The mower's control board needs a housing on the deck. Your part is its floor with the front and rear walls; two flat end plates and an overlapping lid with a gasket are drawn separately.

Datum: floor's underside, at its middle; x left to right, y to the rear, in mm. The board is 180 x 116, centred on y 12, its underside at z 10. It has 3.2 holes at x −85, 0 and 85, 53 either side of its own middle. Twelve leads leave forward through a rubber membrane that snaps into an opening 178 x 22, corner radius 6, in a 2 mm wall, centred at z 22. The deck has M6 threads at (−70, −66) and (70, −66).

Pressure washers will be aimed at it. The board must be exchangeable at the depot. 300 a year.

Water gets in at seams, so floor and both long walls are one sheet, folded up twice to a trough. Only the ends are left to weld. It is 160 mm wide, 206 long and 70 high, which leaves 13 mm beyond each end of the board.

The membrane wants a 2 mm wall, and 2 mm is stiff enough for the rest. I choose 5052 aluminium: it folds and welds well, and doesn't rust under a chipped coating.

Six 4.2 mm holes in the floor take clinched standoffs, so no screw for the board passes through to the outside. Two more holes, of 6.6 mm, take the deck screws and are sealed by rubber washers. They lie in front of the board, whose edge is at y −46, so the box can be screwed down or taken off with the board in place.

The opening for the leads is cut by laser with the holes, before folding. Powder coat after welding.

CAD program (build123d, mm):

```python
"""Control box."""

import math
from build123d import *

CLEAR = {3: 3.4, 4: 4.5, 5: 5.5, 6: 6.6, 8: 9, 10: 11, 12: 13.5}
BOX_SIZE = (210, 160, 70)
BOX_T = 2
BOARD_Y = 12
BOARD_HOLES = [(x, y) for x in (-85, 0, 85) for y in (-53, 53)]
BOX_SCREWS = [(-70, -66), (70, -66)]


def sin(angle):
    return math.sin(math.radians(angle))


def tan(angle):
    return math.tan(math.radians(angle))


def bent_path(points, radii, closed=False):
    """Lines through the points, each corner rounded to its radius."""
    points, runs = [Vector(p) for p in points], []
    for k, (p, r) in enumerate(zip(points, radii)):
        if not r:
            runs.append((p, None, p))
            continue
        a, b = (points[k - 1] - p).normalized(), (points[(k + 1) % len(points)] - p).normalized()
        half = a.get_angle(b) / 2
        runs.append((p + a * (r / tan(half)), p + (a + b).normalized() * (r / sin(half) - r), p + b * (r / tan(half))))
    edges = []
    for k, (start, middle, end) in enumerate(runs):
        if middle is not None:
            edges.append(Edge.make_three_point_arc(start, middle, end))
        after = runs[(k + 1) % len(runs)][0]
        if (closed or k < len(runs) - 1) and (after - end).length > 1e-6:
            edges.append(Edge.make_line(end, after))
    return Wire(edges)


def outline(points, plane=Plane.XY):
    """A face through (x, y) or (x, y, corner radius)."""
    area = sum(a[0] * b[1] - a[1] * b[0] for a, b in zip(points, [*points[1:], points[0]]))
    points = list(points) if area > 0 else list(reversed(points))
    return plane * Face(bent_path([p[:2] for p in points], [p[2] if len(p) > 2 else 0 for p in points], closed=True))


def strip(points, t, radius, plane=Plane.XY):
    """The section of a bent sheet: one face runs through the points and the metal lies to its left. radius: inside the bends."""
    ways = [(Vector(b[:2]) - Vector(a[:2])).normalized() for a, b in zip(points, points[1:])]
    near, far = [], []
    for p, a, b in zip(points, [ways[0], *ways], [*ways, ways[-1]]):
        turn, r = a.cross(b).Z, p[2] if len(p) > 2 else radius
        q = Vector(p[:2]) + Vector(-a.Y - b.Y, a.X + b.X) * (t / (1 + a.dot(b)))
        radii = (0, 0) if abs(turn) < 1e-9 else (r + t, r) if turn > 0 else (r, r + t)
        near.append((*p[:2], radii[0]))
        far.append((q.X, q.Y, radii[1]))
    return outline(near + far[::-1], plane)


ENTRY_SIZE = (178, 22)
ENTRY_Z = 22


def trough(half, high, plane):
    return strip([(-half, high), (-half, 0), (half, 0), (half, high)], BOX_T, BOX_T, plane)


w, length, h = BOX_SIZE
with BuildPart() as box:
    extrude(trough(length / 2, h, Plane.YZ), w / 2 - BOX_T, both=True)
    with Locations([(x, y + BOARD_Y) for x, y in BOARD_HOLES]):
        Hole(4.2 / 2)
    with Locations(BOX_SCREWS):
        Hole(CLEAR[6] / 2)
    with BuildSketch(Plane.XZ.offset(length / 2)):
        with Locations((0, ENTRY_Z)):
            RectangleRounded(*ENTRY_SIZE, 6)
    extrude(amount=4, both=True, mode=Mode.SUBTRACT)

result = box.part
```
